Four joints in a robot's levelling linkage use the same pin. It stands out from a cast boss and carries a rod's eye. Distances are from the boss's face.

- Boss: a 30 mm bore, 25 mm deep, with an M12 thread below it. Two joints are in iron and two face an aluminium rod; one boss is itself aluminium.
- Stack on the pin: a hardened collar from 0 to 11 mm, then two taper roller bearings of 30 mm bore with a spacer between them, ending at 51 mm. The inner rings must be clamped together against the boss.
- Room beyond the stack: 6 mm, under a cap.
- Load, at 31 mm: up to 9 kN in work, and 35 kN once if the arm runs on into the linkage's stop.
- It must come out from the cap's side. 1,200 a year.

The pin has to locate the eye and clamp the whole stack with one screw. It is a turned sleeve, 78 mm long, with a 5 mm thick head of 38 mm diameter. An M12 screw through its 13.5 mm bore pulls the head onto the outer inner ring. The force runs through rings, spacer and collar into the boss's face.

The shank enters the boss by 22 of its 25 mm, so it can't touch bottom before the stack is tight. The screw's head sinks into a 20.5 mm counterbore, 12 mm deep, and stays under the cap.

Taken alone at the boss's face, the pin bends under 35 kN × 31 mm = 1,085 N m. Its section modulus of 2,530 mm³ makes that 430 MPa, so mild steel would yield; hardened 42CrMo4 doesn't. It is ground to 30.00 mm under the bearings and 29.96 mm in the boss and collar, where it should slide.

With a plain bore the pin would give a puller no hold. The inner rings' bores may be up to 0.012 mm under 30 mm and then grip it, and its head lies flat on the outer one. So the counterbore's outer 8 mm are threaded M22 × 1.5, and with the M12 screw out, the pin can be drawn out from the cap's side. The screw's 18 mm head passes through the thread.

CAD program (build123d, mm):

```python
"""Rod pin."""

import math
from typing import NamedTuple
from build123d import *

CLEAR = {3: 3.4, 4: 4.5, 5: 5.5, 6: 6.6, 8: 9, 10: 11, 12: 13.5, 16: 17.5, 20: 22}  # ISO 273, medium
SLIP = 0.04  # on the diameter, where a spigot slides into its bore


class Holes(NamedTuple):
    """Like holes that start on a face, whose z points out of the metal."""
    face: Plane
    points: list
    d: float  # drilled or reamed size
    depth: float  # of the full diameter
    tap: float = 0
    pitch: float = 0
    thread: float = 0  # tapped length
    sink: tuple = ()  # counterbore: diameter, depth
    reamed: bool = False


class Bore(NamedTuple):
    """A milled round seat; with no depth, a faced pad."""
    face: Plane
    d: float
    depth: float = 0
    cored: float = 0  # the hole that is there already
    lead: float = 0  # lead-in chamfer
    stock: float = 0  # metal above the face
    boss: float = 0  # what stays standing in the middle


class Pocket(NamedTuple):
    """A milled rectangle with round corners."""
    face: Plane
    long: float
    wide: float
    corner: float
    depth: float = 0
    stock: float = 0


class Turned(NamedTuple):
    """Outside and bore as (diameter, z) from the lower end up; a third number is the radius that leads to the point."""
    outside: list
    inside: list = []
    chamfer: float = 0.5


class Taper(NamedTuple):
    """Tapered roller bearing: the outer ring's back lies on z = 0, the inner ring's on z = width."""
    name: str
    bore: float
    outer: float
    width: float
    cone: float
    cup: float
    roller: float
    rollers: int
    angle: float
    grams: tuple


def four(x, y, about=(0, 0)):
    return [(about[0] + i * x, about[1] + j * y) for i, j in ((1, 1), (-1, 1), (-1, -1), (1, -1))]


def rect(long, wide, corner, about=(0, 0)):
    return [(*p, corner) for p in four(long / 2 - corner, wide / 2 - corner, about)]


def steps(z, *lands):
    """A stepped outline from z: each land is (diameter, the z where it ends)."""
    starts = [z, *(end for _, end in lands)]
    return [p for (d, end), start in zip(lands, starts) for p in ((d, start), (d, end))]


ROD_BEARING = Taper("taper roller bearing 32006, 30 x 55 x 17", 30, 55, 17, 17, 13, 5.9, 19, 16, (56, 114))
EYE_W = 56
EYE_GAP = 3
EYE_SHOULDER = (46, 6)
PIN_SEAT = 25
EYE_SEAT = (EYE_W - EYE_SHOULDER[1]) / 2
COLLAR_L = EYE_GAP + EYE_SEAT - ROD_BEARING.width
PIN_GRIP = EYE_GAP + EYE_W - EYE_SEAT + ROD_BEARING.width
ROD_PIN = Turned(steps(3 - PIN_SEAT, (ROD_BEARING.bore - SLIP, COLLAR_L), (ROD_BEARING.bore, PIN_GRIP), (38, PIN_GRIP + 5)), steps(3 - PIN_SEAT, (CLEAR[12], PIN_GRIP - 7), (20.5, PIN_GRIP + 5)))
PULLER_THREAD = Holes(Plane.XY.offset(PIN_GRIP + 5), [(0, 0)], 20.5, 8, 22, 1.5, 8)  # M22 x 1.5 in the counterbore's mouth, to draw the pin out of the inner rings


def belt(corners, inset=0.0, z=0.0):
    """The outline round corners (x, y, radius), listed against the clock; a hollow corner has a negative radius."""
    rounds = [(Vector(x, y, z), r - inset) for x, y, r in corners]
    if len(rounds) == 1:
        return Wire.make_circle(rounds[0][1], Plane(rounds[0][0]))
    runs = []
    for (a, ra), (b, rb) in zip(rounds, rounds[1:] + rounds[:1]):
        way, sine = (b - a).normalized(), max(-1, min(1, round((ra - rb) / (b - a).length, 9)))
        out = way * sine + Vector(way.Y, -way.X) * math.sqrt(1 - sine * sine)
        runs.append((a + out * ra, b + out * rb, out))
    edges = []
    for (_, start, out), (end, onward, _) in zip(runs[-1:] + runs[:-1], runs):
        edges.append(Edge.make_tangent_arc(start, Vector(-out.Y, out.X), end))
        if (onward - end).length > 0.001:
            edges.append(Edge.make_line(end, onward))
    return Wire(edges)


def prism(corners, z0, z1, inset=0.0):
    return Solid.extrude(Face(belt(corners, inset, z0)), Vector(0, 0, z1 - z0))


def spun(points):
    """A solid of revolution about z through (diameter, z)."""
    return Solid.revolve(Face(Wire.make_polygon([(d / 2, 0, z) for d, z in points])), 360, Axis.Z)


def cutters(feature):
    """What the machine takes away for a feature."""
    f = feature
    if isinstance(f, Pocket):
        return [f.face * prism(rect(f.long, f.wide, f.corner), -f.depth, f.stock + 0.2)]
    if isinstance(f, Bore):
        mouth = [(f.d, -f.lead), (f.d + 2 * f.lead, 0), (f.d + 2 * f.lead, 0.2)] if f.lead else [(f.d, f.stock + 0.2)]
        return [f.face * spun([(f.boss, -f.depth), (f.d, -f.depth), *mouth, (f.boss, mouth[-1][1])])]
    outline = [(0, -f.depth - 0.3 * f.d), (f.d, -f.depth)]
    if f.tap:
        outline = [*outline, (f.d, -f.thread), (f.tap, -f.thread)] if f.depth > f.thread else [outline[0], (f.tap, -f.thread)]
    if f.sink:
        outline += [(f.d, -f.sink[1]), (f.sink[0], -f.sink[1])]
    hole = spun([*outline, (outline[-1][0], 0.2), (0, 0.2)])
    return [f.face.location * Pos(*p) * hole for p in f.points]


def machine(*features):
    """Cuts the features from the part that is being built."""
    for feature in features:
        add(cutters(feature), mode=Mode.SUBTRACT)


def lathe_outline(piece):
    """The half section against the clock as (diameter, z, radius), with every outside corner chamfered."""
    low, high = piece.outside[0][1], piece.outside[-1][1]
    inside = list(piece.inside) or [(0, low), (0, high)]
    if inside[-1][1] < high:
        inside += [(0, inside[-1][1]), (0, high)]
    points = [(*p, 0)[:3] for p in [*piece.outside, *inside[::-1]]]
    out = []
    for k, (d, z, arc) in enumerate(points):
        here = Vector(d / 2, z)
        before, after = (Vector(points[i % len(points)][0] / 2, points[i % len(points)][1]) for i in (k - 1, k + 1))
        a, b = here - before, after - here
        if d and a.cross(b).Z > 0 and abs(a.dot(b)) < 1e-6 and min(a.length, b.length) > 0.2:
            size = min(piece.chamfer, 0.4 * a.length, 0.4 * b.length)
            out += [(2 * p.X, p.Y, 0) for p in (here - a.normalized() * size, here + b.normalized() * size)]
        else:
            out.append((d, z, arc))
    return out


def lathe_section(piece):
    points = lathe_outline(piece)
    edges = []
    for (d0, z0, _), (d1, z1, arc) in zip(points[-1:] + points[:-1], points):
        a, b = Vector(d0 / 2, 0, z0), Vector(d1 / 2, 0, z1)
        rise = arc - math.sqrt(arc ** 2 - (b - a).length ** 2 / 4) if arc else 0
        edges.append(Edge.make_three_point_arc(a, (a + b) / 2 + (b - a).normalized().cross(Vector(0, -rise, 0)), b) if arc else Edge.make_line(a, b))
    return Face(Wire(edges))


def turned(piece, *holes):
    with BuildPart() as part:
        revolve(lathe_section(piece), Axis.Z)
        machine(*holes)
    return part.part


result = turned(ROD_PIN, PULLER_THREAD)
```
